In each finger of a prosthetic hand one pin is the axle of the middle joint and also ties the finger's two nylon side plates together without pinching the joint; that makes 240 a year. From the finger's mid-plane, the moving phalanx has a bronze bush 7.3 mm long with a 3.05 mm bore, and the plates' inner faces stand 3.8 mm to each side. One plate has a 3.03 mm hole and, from 6.1 mm outwards, a 5 mm recess open at the finger's skin at 7.25 mm; the other holds an M2 brass thread, 2.5 mm deep from its inner face, and a knock on the fingertip puts about 300 N across the joint.

Tightening must not squeeze the bush, so this is a shoulder screw. The 3 mm shank is 9.9 mm long, from the recess floor to the far plate's inner face. It stops there, and the plates stay 7.6 mm apart round a 7.3 mm bush.

The weakest place is the 1.5 mm relief between shoulder and thread, which carries about half the load: 150 / 1.77 mm² = 85 MPa in shear, with bending on top. That is why it is 42CrMo4 and not a free-cutting steel. The M2 thread is short, 1.35 mm at full diameter, as it only has to hold the plates together.

The head is 4.6 mm across and 1.1 mm high, so it lies just below the skin. A 1.5 mm hexagon is broached 1.2 mm deep, after a pilot hole that gives the chips somewhere to go. The pin is turned from bar and blackened.

The model, in CadQuery:

```python
"""Middle pin. A shoulder screw, M2, which ties the two side plates together."""

import math
import cadquery as cq

PIVOT_D = 3
BUSH_L = 7.3
MIDDLE_HEAD = (4.6, 1.1)
MIDDLE_SEAT = -6.1
CORE_GAP = 0.15

MIDDLE_BOSS_X = BUSH_L / 2 + CORE_GAP
MIDDLE_PIN = [(1.5, MIDDLE_BOSS_X + 2.3), (2, MIDDLE_BOSS_X + 2.05), (2, MIDDLE_BOSS_X + 0.7), (1.5, MIDDLE_BOSS_X + 0.7), (1.5, MIDDLE_BOSS_X), (PIVOT_D, MIDDLE_BOSS_X),
              (PIVOT_D, MIDDLE_SEAT), (MIDDLE_HEAD[0], MIDDLE_SEAT), (MIDDLE_HEAD[0], MIDDLE_SEAT - MIDDLE_HEAD[1])]  # diameter, z
KEY_FLATS, KEY_DEPTH = 1.5, 1.2


def hex_socket(bottom, flats, depth):
    return cq.Workplane("XY", origin=(0, 0, bottom)).polygon(6, 2 * flats / math.sqrt(3)).extrude(depth)


head = MIDDLE_PIN[-1][1]
pin = (
    cq.Workplane("XZ")
    .polyline([(0, MIDDLE_PIN[0][1]), *[(d / 2, z) for d, z in MIDDLE_PIN], (0, head)])
    .close()
    .revolve(360, (0, 0), (0, 1))
)
bore = cq.Workplane("XY", origin=(0, 0, head)).circle((KEY_FLATS - 0.05) / 2).extrude(KEY_DEPTH + 0.5)
pin = pin.cut(bore).cut(hex_socket(head, KEY_FLATS, KEY_DEPTH))

result = pin
```
